- Radiator for the 2.4 GHz link of a toy quadcopter, wanted for 20 m indoors. Matching parts on the board can correct a small error in length.
- Datum: centre of the board's underside, z up, nose toward -y.
- Foot: a 0.7 mm plated hole at (11.1, 6.45) in the 0.8 mm board.
- Right wall of the plastic body: inner face at x 12.6. Ceiling at z 4.2, falling in the arms to about 3.7 at the motor cans.
- The front right arm runs at 45° from the centre. A post in it, top at z 3.2, stands 21.1 mm out and 2.4 mm to the rear side of the arm's centreline.
- A steel motor can begins 25.3 mm out along the arm.
- No outside wire. It must hold its shape in a 1 m drop.
- 300,000 a year.

A quarter wave at 2.45 GHz is 300,000 / 2,450 / 4 = 30.6 mm. The wire is about 27 mm long; the board's matching parts make up the rest, and the length is trimmed on first samples.

No straight run of that length fits beside the board, so the wire rises 3.55 mm, follows the right edge toward the nose, then turns 45° into the arm. There it passes 0.1 mm over the post, which supports it if it sags. It ends 23.5 mm out, short of the motor's steel can.

Copper wire of 0.5 mm holds this shape by itself and goes easily into the 0.7 mm hole. Enamel insulates it and burns off at the foot in the solder. Both bends have a 1.5 mm radius, three times the wire, so the enamel doesn't crack.

The part in OpenSCAD (millimetres):

```openscad
/*
Antenna. The origin is the centre of its foot, level with the board's underside: (11.1, 6.45, 0) from the brief's datum, with the same axes.
POST_TOP and BOARD_Z are heights above the ground that the quadcopter stands on.
*/

$fn = 96;
eps = 0.01;

PLAY = 0.1;  // between the wire and the top of the post
POST_AT = [21.1, 2.4];
POST_TOP = 14.3;
ROTORS = [["front right", -45, 63, -1], ["rear right", 45, 156, 1], ["rear left", 135, 60, -1], ["front left", 225, 124, 1]];
BOARD_Z = 11.1;
ANTENNA_D = 0.5;
ANTENNA_AT = [11.1, 6.45];
ANTENNA_BEND = 1.5;
ANTENNA_END = 10.2;
ANTENNA_RISE = POST_TOP + ANTENNA_D / 2 + PLAY - BOARD_Z;
ANTENNA_RUN = ANTENNA_AT[0] + ANTENNA_AT[1] - POST_AT[1] * sqrt(2);

knee = [0, -ANTENNA_RUN, ANTENNA_RISE];
knee_turn = 90 + ROTORS[0][1];
knee_setback = ANTENNA_BEND * tan(knee_turn / 2);  // from the knee to where its bend starts

module straight(length) {
    cylinder(d = ANTENNA_D, h = length);
}

module bend(angle) {
    rotate_extrude(angle = angle)
        translate([ANTENNA_BEND, 0])
            circle(d = ANTENNA_D);
}

module wire() {
    // up from the foot
    straight(ANTENNA_RISE - ANTENNA_BEND + eps);
    translate([0, -ANTENNA_BEND, ANTENNA_RISE - ANTENNA_BEND])
        rotate([90, 0, 90])
            bend(90);

    // along to the knee
    translate([0, -ANTENNA_BEND + eps, ANTENNA_RISE])
        rotate([90, 0, 0])
            straight(ANTENNA_RUN - ANTENNA_BEND - knee_setback + 2 * eps);
    translate(knee + [ANTENNA_BEND, knee_setback, 0])
        rotate([0, 0, 180])
            bend(knee_turn);

    // out to the end
    translate(knee)
        rotate([0, 90, ROTORS[0][1]])
            translate([0, 0, knee_setback - eps])
                straight(ANTENNA_END - knee_setback + eps);
}

wire();
```
